Half of a float that rides on a pool robot's cable close to the robot, and may be pulled 3 m under. The whole float must lift at least 1 N beyond its own weight. 20,000 a year.

Datum: the seam between the halves, and the cable's axis.
- The cable is 10 mm across and passes straight through. The float is threaded on before the cable is finished.
- The other half exists. At the seam it is 57 mm across outside and has a 10.6 mm bore for the cable. It offers two round steps to locate in, 12.8 and 54.8 mm across, both 2.2 mm deep.
- A cable tie stops the float at its end. The tie's head starts 49.6 mm from the seam and reaches 11 mm from the axis.

The joint must be watertight for good, as the air inside does the lifting.

Air must stay in and the cable must pass, so the half is a closed cup with a tube up its middle, bored 10.6 mm for the 10 mm cable. Two thin tongues, 2 mm long, enter the other half's steps at the skin and at the tube, and both are welded.

ABS welds well and moulds cleanly. The walls are 2.2 mm, and thin to about 1.8 mm at the end's rounded shoulder and the dish's side. At 3 m the skin sees 0.03 MPa × 28.5 / 2.2 = 0.4 MPa, so handling decides the wall, not depth.

The half reaches 51.5 mm from the seam, and its barrel shape slides past edges without catching. Two such halves displace about 0.2 litres, or 1.9 N; less their own 0.5 N, that leaves 1.4 N.

A dish 2 mm deep in the end takes the tie's head, which bears on its floor. All faces draw from the seam, so the mould needs no slides.

CAD program (build123d, mm):

```python
"""Float tongue shell."""

import functools
from build123d import *

CABLE_D = 10
FLOAT_D = 57
FLOAT_L = 103
FLOAT_WALL = 2.2
FLOAT_BORE, FLOAT_LAP = CABLE_D + 0.6, 2
FLOAT_DISH_R = 11.4
FLOAT_DISH_Z = FLOAT_L / 2 - 2


def turned(points, axis=Axis.Z):
    """A body of revolution from (radius, height) corners; a third number rounds the corner."""
    with BuildPart() as body:
        with BuildSketch(Plane.XZ if axis == Axis.Z else Plane.XY):
            add(rounded(points))
        revolve(axis=axis)
    return body.part


def rounded(points):
    """A polygon from (u, v) corners; a third number rounds the corner."""
    with BuildSketch() as outline:
        area = sum(a[0] * b[1] - a[1] * b[0] for a, b in zip(points, [*points[1:], points[0]]))
        Polygon(*[p[:2] for p in (points if area > 0 else points[::-1])], align=None)
        for p in points:
            if len(p) > 2:
                fillet(outline.vertices().sort_by_distance((*p[:2], 0))[0], p[2])
    return outline.sketch


@functools.cache
def ring(bore, outside, width):
    return turned([(bore / 2, 0), (outside / 2, 0), (outside / 2, width), (bore / 2, width)])


def float_outline(inset):
    r, end = FLOAT_D / 2 - inset, FLOAT_L / 2 - inset
    return [(r, 0), (r - 1.7, end * 0.42), (r - 5.8, end - 10 + inset), (r - 9.4 + inset / 3, end - 2.6 + inset / 2), (FLOAT_D / 2 - 15, end)]


@functools.cache
def make_float_shell(tongue):
    """One half of the float. The tongues of one enter the rebates of the other, at the skin and at the cable's tube, and are welded there."""
    bore, r, end, w = FLOAT_BORE / 2, FLOAT_D / 2, FLOAT_L / 2, FLOAT_WALL
    with BuildPart() as shell:
        with BuildSketch(Plane.XZ):
            with BuildLine():
                for inset in (0, w):
                    Spline(*float_outline(inset), tangents=((-0.03, 1), (-1, 0)))
                under = FLOAT_DISH_Z - w
                Polyline(float_outline(0)[-1], (FLOAT_DISH_R + 1, end - 0.4), (FLOAT_DISH_R, FLOAT_DISH_Z), (bore + 0.5, FLOAT_DISH_Z), (bore, 0),
                         (bore + w, 0), (bore + w + 0.5, under), (FLOAT_DISH_R + 0.8, under), float_outline(w)[-1])
                Line((r - w, 0), (r, 0))
            make_face()
        revolve(axis=Axis.Z)
        if tongue:
            add([Pos(0, 0, -FLOAT_LAP) * ring(2 * inner, 2 * inner + w - 0.1, FLOAT_LAP) for inner in (bore, r - w)])
        else:
            add([ring(2 * inner - 1, 2 * inner + w, FLOAT_LAP + 0.2) for inner in (bore, r - w)], mode=Mode.SUBTRACT)
    return shell.part


result = make_float_shell(True)
```
